On a lifting column, two profile rails guide a carriage. This piece backs the lowest stretch of one rail and carries the lower end stop. It sits on the column's front, which is flat to 35.9 mm outward of the rail's centre line and then rounds off with a radius of 19 mm.

Heights from the floor, sideways from the rail's centre line:
- The column's foot ends at 57.15, and the next length of backing begins at 1,035.
- The rail is 45 mm wide and starts at 410. Its M12 screws begin at 457.5, pitch 105, and reach 14 mm below the rail. It has to be pushed against a straight shoulder.
- The stop, 76.2 mm wide, is held by M16 screws at ±21, heights 232.7 and 297.7.
- A runner can pull the rail away with 66 kN. The stop's buffer gives 45 kN downward, 85 mm ahead of the bar.

Both rails' seats must lie in one plane on the finished column. 80 pieces a year.

The bar is welded on, and welding pulls the column out of true, so it needs metal to spare. I laser-cut it from 19.05 mm mild steel plate, 120 mm wide and 978 mm long, and mill the rail's seat 3 mm deep once the column is welded and stress-relieved. Its outer 24 mm hang past the column's flat, so that side is welded in the groove between the bar's back and the column's rounded corner.

The seat is 50 mm wide for a 45 mm rail. One wall is the shoulder, and the other 5 mm is room to push the rail across. It begins 12 mm below the rail's end, so the cutter's 10 mm corner radius stays clear of the rail.

Under the seat 16 mm remains, which takes the full 14 mm of the M12 screws. Six of them fall on this length, and the joint at 1,035 lies midway between two screws.

The stop tips outward with 45 × 85 = 3.8 kN m. That puts about 20 kN on each of its two upper M16 screws, which have the full 19 mm of thread.

The part in CadQuery (millimetres):

```python
"""Lower rail bar."""

import cadquery as cq

PLATE_13 = 12.7
PLATE_19 = 19.05
PLATE_25 = 25.4
PLATE_32 = 31.75
SEAT_STOCK = 3  # column, carriage and beam are welded and stress-relieved first; then their seats are cut so deep
AXIS_Z = 750  # roll axis at the lowest lift
OVERRUN = 10  # the buffers stand so far beyond each end

FOOT_TOP = PLATE_32 + PLATE_25
RAIL_BAR_W = 120
RAIL_BAR_TOP = 2852
RAIL_SEAT_W, RAIL_SEAT_END, RAIL_SEAT_R = 50, 12, 10  # the rail is pushed against one wall of its seat
RAIL_BAR_ENDS = (FOOT_TOP, 1035, 1980, RAIL_BAR_TOP)  # each rail's backing is welded on in three lengths, which meet at these heights
RAIL_Z, RAIL_L, RAIL_PITCH, RAIL_COUNT = 410, 1880, 105, 18
RAIL_W = 45
RAIL_HOLES = [(0, RAIL_Z + RAIL_L / 2 + (k - (RAIL_COUNT - 1) / 2) * RAIL_PITCH) for k in range(RAIL_COUNT)]
CARRIAGE_H = 670
CHEEK_H = CARRIAGE_H - 2 * PLATE_13
STOP_BOLTS = [(21, 80), (-21, 80), (21, 145), (-21, 145)]
BUFFER_H = 40
STOP_LOW = AXIS_Z - CHEEK_H / 2 - OVERRUN - BUFFER_H
STOP_HOLES = [(u, STOP_LOW - v) for u, v in STOP_BOLTS]

# Its y is the height above the floor.
z0, z1 = RAIL_BAR_ENDS[:2]
seat_z0 = RAIL_Z - RAIL_SEAT_END
seat_z1 = z1 + RAIL_SEAT_END

seat = (
    cq.Workplane("XY", origin=(0, 0, PLATE_19 - SEAT_STOCK))
    .moveTo((RAIL_SEAT_W - RAIL_W) / 2, (seat_z0 + seat_z1) / 2)
    .rect(RAIL_SEAT_W, seat_z1 - seat_z0)
    .extrude(SEAT_STOCK)
    .edges("|Z")
    .fillet(RAIL_SEAT_R)
)

result = (
    cq.Workplane("XY")
    .moveTo(0, (z0 + z1) / 2)
    .rect(RAIL_BAR_W, z1 - z0)
    .extrude(PLATE_19)
    .cut(seat)
    .faces(">Z")
    .workplane(origin=(0, 0, 0))
    .pushPoints([(x, y) for x, y in RAIL_HOLES if y < z1])
    .hole(12)
    .faces(">Z")
    .workplane(origin=(0, 0, 0))
    .pushPoints(STOP_HOLES)
    .hole(16)
)
```
